This gear passes the steering motor's torque to a carrier's steered wheel, and also drives an angle encoder. It turns freely on a fixed pin; distances are from that pin's axis.

- Steering gear: 80 teeth, module 2, 20°, axis at 115 mm.
- Motor pinion: 20 teeth, axis at 55 mm, on the opposite side.
- Encoder gear: 44 plastic teeth, axis at 79 mm, hardly loaded.
- Both steel neighbours have faces 20 mm high, level with each other.
- A bronze bush, 20 × 26 × 20 mm, is pressed in; its outside is 0.06 mm oversize.
- Tooth force up to 1.5 kN at each steel mesh, in both directions.
- The gears are greased under a sheet cover. Centre distances are as drilled, with no adjustment.
- 40 a year.

With module 2, the three centre distances all give 35 teeth: 115 − 80, 55 − 20 and 79 − 44. The pitch circle is 70 mm and the outside 74 mm.

I make the gear 20 mm high, the full face of its neighbours. Tooth bending is then about 1500 / (20 × 2 × 0.37) = 100 MPa. Each tooth is pushed one way by the pinion and the other way by the steering gear, so I want that figure low. C45 then serves without hardening.

The axes can't be adjusted, so the teeth are thinned by 0.12 mm to keep the meshes from binding.

A plain 26 mm bore takes the bush, whose 0.06 mm of oversize holds it. Between bore and tooth roots 19.5 mm of steel remain, so pressing hardly spreads the teeth. The blank is turned, hobbed and blackened.

The model, in FreeCAD:

```python
"""Idler."""

import math
import FreeCAD as App
import Part
from FreeCAD import Vector

MODULE = 2
BACKLASH = 0.12
GEAR_H = 20
IDLER_TEETH = 35
IDLER_BORE = 26
UP = Vector(0, 0, 1)


def teeth(count, z):
    """An involute spur gear's outline at 20 degrees, with a tooth on +x."""
    pitch = MODULE * count / 2
    base, tip, root = pitch * math.cos(math.radians(20)), pitch + MODULE, pitch - 1.25 * MODULE
    start = max(root, base)
    step = 2 * math.pi / count

    def involute(r):
        return math.tan(math.acos(base / r)) - math.acos(base / r)

    def half(r):
        return (math.pi * MODULE / 2 - BACKLASH) / (2 * pitch) + involute(pitch) - involute(max(r, base))

    def spot(r, a):
        return Vector(r * math.cos(a), r * math.sin(a), z)

    def flank(a, s):
        return Part.Arc(*[spot(r, a + s * half(r)) for r in (start, (start + tip) / 2, tip)]).toShape()

    def foot(a, s):
        return Part.makeLine(spot(root, a + s * half(root)), spot(base, a + s * half(base)))

    edges = []
    for k in range(count):
        a = k * step
        if root < base:
            edges.append(foot(a, -1))
        edges.append(flank(a, -1))
        edges.append(Part.Arc(*[spot(tip, a + s * half(tip)) for s in (-1, 0, 1)]).toShape())
        edges.append(flank(a, 1))
        if root < base:
            edges.append(foot(a, 1))
        edges.append(Part.Arc(spot(root, a + half(root)), spot(root, a + step / 2), spot(root, a + step - half(root))).toShape())
    return Part.Face(Part.Wire(edges))


part = teeth(IDLER_TEETH, 0).extrude(UP * GEAR_H)
part = part.cut(Part.makeCylinder(IDLER_BORE / 2, GEAR_H))

result = part
Part.show(result)
```
